Two limit switches end the stroke of an actuator. One part must hold both inside the tube and keep their leads away from the moving nut.

Positions are from the actuator's lower end (z) and its axis (x).

- It joins two metal parts with flat seats at x = 12.8, from z 14 to 30 and from z 245 to 261.
- The nut, 34 mm across, travels between z 30 and z 245.
- The tube's bore is 40 mm.
- Each switch is 5.8 x 12.8 x 6.5 mm, with its back at x = 12.8 and its lever toward the nut. Their bases stand at z 22.5 and z 252.5.
- Three pins, 5.08 mm apart and 3.5 mm long, point away from the nut. A diode, 3.6 x 7.6 mm, is soldered across them. Neither may touch metal.
- Leads of 1.2 mm run from end to end.
- 24 a year, in grease.

Between nut and tube there are only 3 mm, yet the ends must hold switches 5.8 mm deep. Printed PA12 makes that thin, pocketed shape in one piece. It insulates and stands grease, and 24 a year would never pay for a mould.

The rail is 246 mm long and 26 mm wide, with 0.5 mm of play at each end. Along the nut's path it is a curved strip, 2.3 mm thick, which clears the nut by 0.5 mm. Only the ends fill the full depth to the seats.

Each end has a window for its switch and lever. A 1 mm ledge supports the switch's base and is open for the pins. Behind it lies a pocket for pins and diode, with 1 mm of plastic left against the metal seat. Toward the tube and at the rail's end the pocket is open, and only air keeps the diode off the metal: 2 mm to the tube and 1.2 mm at the end, or 0.7 mm if the rail sits hard against that end.

Two grooves, 1.4 mm wide and 1.2 mm deep, run along the outer face. The leads lie there between rail and tube, where the nut can't reach them.

The model, in CadQuery:

```python
"""Switch rail. Joins lower cap and bearing block inside the tube; it holds both limit switches, and keeps their leads from the nut."""

import cadquery as cq

ACT_D = 45
ACT_WALL = 2.5
SLIP = 0.45
ACT_BORE = ACT_D - 2 * ACT_WALL
SPIGOT_R = (ACT_BORE - SLIP) / 2
STROKE = 180
LOWER_CAP_H = 30
NUT_D = 34
NUT_L = 35
BLOCK_Z = LOWER_CAP_H + STROKE + NUT_L
SWITCH_SIZE = (5.8, 12.8, 6.5)
SWITCH_PINS = 5.08
SWITCH_STEP_X = 12.8
SWITCH_STEP = 16
SWITCH_DOWN = 7.5
SWITCH_RAIL_W, SWITCH_RAIL_PLAY, SWITCH_LEAD, LEAD_GROOVE, LEAD_GROOVE_AT = 26, 0.5, 1.2, 1.4, 27

SWITCH_AT = [
    cq.Location((SWITCH_STEP_X, 0, LOWER_CAP_H - SWITCH_DOWN)),
    cq.Location((SWITCH_STEP_X, 0, BLOCK_Z + SWITCH_DOWN), (180, 0, 0)),
]

low, high = LOWER_CAP_H - SWITCH_STEP + SWITCH_RAIL_PLAY, BLOCK_Z + SWITCH_STEP - SWITCH_RAIL_PLAY
half, ledge = SWITCH_SIZE[1] / 2 + 0.2, 1

blank = cq.Workplane("XY", origin=(SWITCH_STEP_X, 0, low)).box(
    ACT_D - SWITCH_STEP_X, SWITCH_RAIL_W, high - low, centered=(False, True, False)
)
nut_way = (
    cq.Workplane("XY", origin=(0, 0, LOWER_CAP_H - 1))
    .circle(NUT_D / 2 + SWITCH_RAIL_PLAY)
    .extrude(BLOCK_Z - LOWER_CAP_H + 2)
)
rail = (
    cq.Workplane("XY", origin=(0, 0, low))
    .circle(SPIGOT_R)
    .extrude(high - low)
    .intersect(blank)
    .cut(nut_way)
)

# window for the switch and its lever
window = cq.Workplane("XY").box(ACT_D, 2 * half, SWITCH_SIZE[2] + 4, centered=(True, True, False))
# way for the pins, between two ledges
pin_way = cq.Workplane("XY", origin=(1, 0, -ledge)).box(
    ACT_D, 2 * SWITCH_PINS + 1.2, ledge, centered=(False, True, False)
)
# room for pins and diode, walled off from the metal seat; open toward the tube and at the rail's end
pin_room = cq.Workplane("XY", origin=(1, 0, -ledge - SWITCH_STEP)).box(
    ACT_D, SWITCH_RAIL_W - 5, SWITCH_STEP, centered=(False, True, False)
)
for at in SWITCH_AT:
    for pocket in (window, pin_way, pin_room):
        rail = rail.cut(cq.Workplane(obj=pocket.val().moved(at)))

lead_grooves = (
    cq.Workplane("XY", origin=(0, 0, low))
    .polarArray(SPIGOT_R, -LEAD_GROOVE_AT, 2 * LEAD_GROOVE_AT, 2)
    .rect(2 * SWITCH_LEAD, LEAD_GROOVE)
    .extrude(high - low)
)

result = rail.cut(lead_grooves)
```
